- Job: takes the push of fixture trolleys, to keep them off the edge of an aluminium machine plate.
- Plate edge: flat, 50 mm high, with one M8 thread 18 mm deep at mid-height for each piece.
- A trolley's flat bumper must stop at least 10 mm from the edge, and must not touch a screw.
- Load: 1 kN square to the edge, all of it on one piece at worst.
- Must stay within the height of the edge.
- Clean, dry hall; years of repeated knocks.
- 40 a year.

A round piece needs no alignment on its single screw, so this is turned from 303 stainless bar and passivated. It is 38 mm across, which leaves 6 mm of plate edge above and below, and 13 mm high.

The M8 head lies in a 15 mm counterbore 8.5 mm deep. The head is 8 mm high, so it stays 0.5 mm below the face, with 4.5 mm of steel under it.

A 5 mm chamfer takes the sharp outer rim off. The striking face is then a ring of 28 mm outside and 15 mm inside, or about 440 mm². At 1 kN it sees 2.3 N/mm². On the aluminium behind, the full 38 mm less the 9 mm screw hole gives 0.9 N/mm², so the plate is not marked.

The model, in CadQuery:

```python
"""Edge boss."""

import cadquery as cq

CLEARANCE = {3: 3.4, 4: 4.5, 5: 5.5, 6: 6.6, 8: 9, 10: 11}
COUNTERBORE = {3: 6.5, 4: 8, 5: 10, 6: 11, 8: 15, 10: 18}
BOSS_D = 38
BOSS_H = 13
BOSS_EDGE = 5
BOSS_SINK = 8.5

boss = (
    cq.Workplane("XY")
    .circle(BOSS_D / 2)
    .extrude(BOSS_H)
    .faces(">Z")
    .edges()
    .chamfer(BOSS_EDGE)
    .faces(">Z")
    .workplane()
    .cboreHole(CLEARANCE[8], COUNTERBORE[8], BOSS_SINK)
)

result = boss
```
